- Separates the clamping electrodes from the heater inside a wafer chuck, and passes heat forward.
- Datum: the front rim of the chuck's body. Its recess is Ø286 and 3.05 deep, with a 0.3 corner radius at the floor.
- A seat plate covers the front. The bonds to plate and floor are 0.05 thick.
- Front: two half-moon electrodes, Ø282, 5 apart, with a free Ø20 centre. Back: a heater track 1.6 wide, with its outer ring on radius 140. Both are 0.05 thick and need 0.025 of paste on each face.
- Two Ø6.9 pins stand up from the recess floor on radius 24 at ±150° and reach the electrodes.
- Two more pins end flush with the recess floor on radius 24 at ±30° and feed the heater, whose track ends there in Ø8 lands.
- Argon passes along the axis through a Ø1.5 port.
- Insulates 208 V AC from ±400 V DC at 500 °C.
- Yearly need: 200.

Since it must insulate hot and grow with the body, the core is the same high-resistance aluminium nitride, fired as a plate, ground and lapped.

It is Ø285.8 × 3, which leaves 0.1 mm of glaze round it. Each foil with its paste needs 0.1 mm but the bond gives only 0.05, so both faces have beds 0.05 deep. The beds are 0.4 mm wider than the foils all round, for placing them. Between opposite beds 2.9 mm of ceramic remains.

Round the port the electrode beds leave 8.85 mm of land for the glaze to seal. The two pin holes are Ø7.2, opened to Ø8 at the back, so the core finds the pins as it is lowered and is keyed by them. A 0.5 chamfer on the back edge clears the recess's corner radius.

The model, in FreeCAD:

```python
"""Core, lying on its front face: z = 0 is level with the front rim of the chuck's body, and z rises towards the back."""

import math
import FreeCAD as App
import Part
from FreeCAD import Vector

FILM = 0.05
DISC_EDGE = 0.5
RECESS_D, CORE_PLAY, CORE_T = 286, 0.2, 3  # glaze fills the play
PORT_D = 1.5  # backside gas
ELECTRODE_D, ELECTRODE_GAP = 282, 5
PORT_CLEAR_D = 20  # glazed land between the gas port and the electrodes
HEATER_RINGS = [14, 34, 42, 54, 68, 82, 96, 110, 122, 133, 140]  # radii, closer where the body's mount and rim draw heat
TRACK_W = 1.6
TURN_GAP = 6  # between the centre lines of facing hairpins
LEAD_ANGLE, LAND_D = 70, 8  # where the track leaves for its via, and the land on it
BED_PLAY = 0.4  # round each foil, filled by glaze
VIA_HOLE = 7  # the body's hole for a pin; the core's is wider by CORE_PLAY
TERMINAL_R = 24
HEATER_ANGLE = 30
ELECTRODE_ANGLE = 150
CORE_D = RECESS_D - CORE_PLAY


def polar(radius, angle):
    a = math.radians(angle)
    return Vector(radius * math.cos(a), radius * math.sin(a), 0)


HEATER_AT = [polar(TERMINAL_R, side * HEATER_ANGLE) for side in (1, -1)]
ELECTRODE_AT = [polar(TERMINAL_R, side * ELECTRODE_ANGLE) for side in (1, -1)]


def level(z, *places):
    return [place + Vector(0, 0, z) for place in places]


def half_moon(play=0):
    radius = ELECTRODE_D / 2 + play
    moon = Part.makeCylinder(radius, FILM).cut(Part.makeCylinder(PORT_CLEAR_D / 2 - play, FILM))
    half = Part.makeBox(2 * radius, radius, FILM, Vector(-radius, ELECTRODE_GAP / 2 - play, 0))
    return moon.common(half)


def tangent_arc(start, end, tangent):
    """Start, middle and end of the arc that leaves start along the unit vector tangent."""
    chord = end - start
    way = tangent + chord * (1 / chord.Length)
    return [start, start + way * (chord.Length ** 2 / (2 * way.dot(chord))), end]


def beside(arc, offset):
    """The three points of an arc, moved to its right by offset."""
    start, mid, end = arc
    centre = Part.Circle(start, mid, end).Center
    outward = math.copysign(1, (mid - start).cross(end - mid).z) * offset
    return [p + (p - centre).normalize() * outward for p in arc]


def heater_track(play=0):
    """Half rings joined by hairpins: outward on one side of the x axis, and back on the other."""
    end = polar(HEATER_RINGS[0], LEAD_ANGLE)
    arcs = [tangent_arc(end, HEATER_AT[0], polar(1, LEAD_ANGLE - 90))[::-1]]
    for ring, (r, next_r) in enumerate(zip(HEATER_RINGS, HEATER_RINGS[1:])):
        short = math.degrees(math.asin((next_r - r + TURN_GAP) / (next_r + r)))
        angle = short if ring % 2 else 180 - short
        turn = polar(r, angle)
        arcs.append([end, Vector(0, r, 0), turn])
        end = polar(next_r, angle)
        arcs.append(tangent_arc(turn, end, polar(1, angle - 90 if ring % 2 else angle + 90)))
    back = [[Vector(p.x, -p.y, 0) for p in arc[::-1]] for arc in arcs[::-1]]
    arcs = arcs + [[end, Vector(-end.Length, 0, 0), Vector(end.x, -end.y, 0)]] + back

    half_w = TRACK_W / 2 + play
    right = [beside(arc, half_w) for arc in arcs]
    left = [beside(arc, -half_w)[::-1] for arc in arcs[::-1]]
    edges = [Part.Arc(*arc).toShape() for arc in right]
    edges.append(Part.makeLine(right[-1][-1], left[0][0]))
    edges += [Part.Arc(*arc).toShape() for arc in left]
    edges.append(Part.makeLine(left[-1][-1], right[0][0]))
    track = Part.Face(Part.Wire(edges)).extrude(Vector(0, 0, FILM))
    lands = [Part.makeCylinder(LAND_D / 2 + play, FILM, place) for place in HEATER_AT]
    return track.fuse(lands).removeSplitter()


rim_stock = 0

core = Part.makeCylinder(CORE_D / 2 + rim_stock, CORE_T)
core = core.makeChamfer(DISC_EDGE, [e for e in core.Edges if e.CenterOfMass.z > CORE_T - 0.01])

# beds of the electrodes
moon = half_moon(BED_PLAY)
core = core.cut([moon, moon.rotated(Vector(0, 0, 0), Vector(0, 0, 1), 180)])

# bed of the heater
core = core.cut(heater_track(BED_PLAY).translated(Vector(0, 0, CORE_T - FILM)))

holes = [Part.makeCylinder(PORT_D / 2, CORE_T)]
via_r, sink_r = (VIA_HOLE + CORE_PLAY) / 2, VIA_HOLE / 2 + DISC_EDGE
down = Vector(0, 0, -1)
for place in level(CORE_T, *ELECTRODE_AT):
    holes.append(Part.makeCylinder(via_r, CORE_T, place, down))
    holes.append(Part.makeCone(sink_r, via_r, sink_r - via_r, place, down))  # 90 degrees
core = core.cut(holes).removeSplitter()

result = core
Part.show(result)
```
